Background: a dividing fixture is set by pushing a loose pin by hand through a fixed iron sector into a disc on the spindle. The pin is what stops the spindle turning.

Requirements, measured from the sector's front face:
- Sector hole 5.00 mm, running 20.3 mm back, its front edge broken 0.4 mm, its rear edge countersunk 0.6 mm deep at 90 degrees. Disc hole 5.00 mm, from 4.5 to 10.5 mm ahead, its edges broken 0.4 mm.
- Total play in each hole 0.01 to 0.04 mm.
- 230 N across the pin at the disc.
- At the pin's radius, nothing stands within 5 mm ahead of the disc.
- Behind the sector, other parts come to 9.2 mm from the pin's axis. A knob stands 48.9 mm behind the sector's rear face, and the pin must come out in front of it.
- Worked with oily fingers many times a day, among grit.
- 3,000 a year.

Bending sizes this pin, because the disc stands off the sector. 230 N at the disc's middle acts 7.9 mm from the sector hole's full diameter: 1.8 N m, or about 150 MPa in a 4.97 mm shank. 42CrMo4, turned, hardened and ground, carries that and resists wear in the holes. The ground size gives 0.03 mm of play.

Sector, gap and disc add up to 30.8 mm. The shank is 34 mm, so when pushed home its tip passes about 3 mm beyond the disc. The 1.2 mm lead-in is then clear of the hole, and the full diameter fills it.

The head is 17 mm across, which leaves 0.7 mm to the nearest part, and has a diamond knurl for oily fingers. A cone behind the shank lets fingertips get under it. The whole pin is 46.5 mm long and comes out in front of the knob. A 0.5 mm radius joins shank and head.

CAD program (build123d, mm):

```python
"""Index pin. The tip is at z = 0."""

from math import degrees, radians, tan
from build123d import *

FIT = 0.03  # play of the close fits, taken off the shaft
EDGE = 0.5  # how far the knurl runs on into the cone
ROOT_R = 0.5  # inside corners of hardened pieces
KNURL_TEETH, KNURL_ANGLE = 48, 30  # diamond knurls
INDEX_D = 5
PIN_L, PIN_NECK_D, PIN_CONE_L, PIN_HEAD_D, PIN_HEAD_L, PIN_EDGE, PIN_KNURL = 34, 9, 4.5, 17, 8, 0.8, 0.4
PIN_D = INDEX_D - FIT
PIN_TIP_D, PIN_LEAD = 4, 1.2


def ring_edge(part, d, z):
    """The circular edge of that diameter at that height."""
    return min(part.edges().filter_by(GeomType.CIRCLE), key=lambda edge: abs(edge.radius - d / 2) + abs(edge.arc_center.Z - z))


def corners(sketch, *places):
    """The sketch's corners that lie nearest to these (x, y)."""
    return [sketch.vertices().sort_by_distance((x, y, 0))[0] for x, y in places]


def turned(*outline):
    """A solid of revolution about z from (diameter, z) corners; a third number chamfers that corner."""
    with BuildPart() as body:
        with BuildSketch(Plane.XZ) as section:
            Polygon(*[(d / 2, z) for d, z, *_ in outline], align=None)
            for d, z, *edge in outline:
                if edge:
                    chamfer(corners(section, (d / 2, z)), edge[0])
        revolve(axis=Axis.Z)
    return body.part


def knurl_grooves(d, z, length, depth, hand):
    """The right-handed (1) or left-handed (-1) grooves of a diamond knurl, from z up."""
    twist = hand * degrees(2 * length * tan(radians(KNURL_ANGLE)) / d)
    with BuildSketch() as vee:
        Polygon((d / 2 - depth, 0), (d / 2 + depth / 4, -1.25 * depth), (d / 2 + depth / 4, 1.25 * depth), align=None)
    groove = Solid.extrude_linear_with_rotation(vee.face(), (0, 0, 0), (0, 0, length), twist)
    return [Location((0, 0, z), (0, 0, 360 / KNURL_TEETH * (n + hand / 4))) * groove for n in range(KNURL_TEETH)]


head_z = PIN_L + PIN_CONE_L
with BuildPart() as pin:
    add(turned((0, 0), (PIN_TIP_D, 0), (PIN_D, PIN_LEAD), (PIN_D, PIN_L), (PIN_NECK_D, PIN_L), (PIN_HEAD_D, head_z),
               (PIN_HEAD_D, head_z + PIN_HEAD_L, PIN_EDGE), (0, head_z + PIN_HEAD_L)))
    fillet(ring_edge(pin, PIN_D, PIN_L), ROOT_R)
    for hand in (1, -1):
        add(knurl_grooves(PIN_HEAD_D, head_z - EDGE, PIN_HEAD_L + EDGE, PIN_KNURL, hand), mode=Mode.SUBTRACT)

result = pin.part
```
